Two gears of a micro servo turn on one fixed pin, one above the other. Heights are in mm from the pin's foot.

- The foot stands on a floor at 0, pressed into a brass bush with a 1.23 bore that reaches to 1.6.
- The upper end slips into a brass bush with a 1.03 bore (1.02 at the tightest), from 6.75 to 8.0, when the cover is lowered.
- Lower gear: from 1.65 to 3.6, bore 1.25 (1.241 at the tightest). Upper gear: from 3.65 to 6.65, bore 1.25 (1.241 at the tightest). Both are greased and dropped on from above; their play adds to the servo's backlash, so keep it near 0.01.
- Worst load, at a stall: 180 N sideways, centred at 5.0.
- Speeds: 3,760 and 225 rpm.
- 50,000 a year.

Bending settles the diameter. With 180 N at 5.0 mm, between bush edges at 1.6 and 6.75 mm, the moment is 180 × 3.4 × 1.75 / 5.15 = 208 N mm. A pin of 1.02 mm all the way, as the upper bush wants, would see 2,000 MPa. At 1.24 mm it is 1,110 MPa, which hardened 100Cr6 bears.

So the body is 1.24 mm, which leaves 0.01 mm of play in a 1.25 mm bore and grips the foot's bush by the same amount. The tip is 1.02 mm and ends at 7.9 mm, inside the bush. Both diameters are ground to +0/−0.004 mm, as the tightest gear bore leaves the body only 0.001 mm, and the tightest upper bush fits the tip size for size.

A taper between 6.3 and 6.7 mm leads the gears from the tip onto the body. It costs the upper gear the last 0.35 mm of its support. Both ends have 0.2 mm chamfers to find their bushes.

The pin is parted from drawn wire, hardened, then ground along its whole profile, so hardening can't spoil the fits.

The part in build123d (millimetres):

```python
"""Centre pin."""

from build123d import *

TIP_LEAD = 0.2
END_PLAY = 0.05
END_BORE, CENTRE_BORE = 1.03, 1.25  # the centre pin is thicker inside the gears than at its tip, for the 180 N of a stall
PIN_PLAY = 0.01  # greased; with the teeth's backlash it leaves the output 0.9 degrees of play
END_PIN_D, CENTRE_PIN_D = END_BORE - PIN_PLAY, CENTRE_BORE - PIN_PLAY
PIN_TOP = 25.0
CENTRE_PIN_L = 7.9
THIRD_Z = 22.75
THIRD_FACE = 1.0
TRAIN_TOP = THIRD_Z + THIRD_FACE
TIP_L, TAPER_L = PIN_TOP - TRAIN_TOP - END_PLAY, 0.4  # the centre pin's thin end, and the taper that leads the gears from it onto the body


def centre_pin_profile():
    body, tip, tip_z = CENTRE_PIN_D / 2, END_PIN_D / 2, CENTRE_PIN_L - TIP_L
    return [(body - TIP_LEAD, 0), (body, TIP_LEAD), (body, tip_z - TAPER_L), (tip, tip_z), (tip, CENTRE_PIN_L - TIP_LEAD), (tip - TIP_LEAD, CENTRE_PIN_L)]


with BuildPart() as pin:
    with BuildSketch(Plane.XZ):
        Polygon((0, 0), *centre_pin_profile(), (0, CENTRE_PIN_L), align=None)
    revolve(axis=Axis.Z)

result = pin.part
```
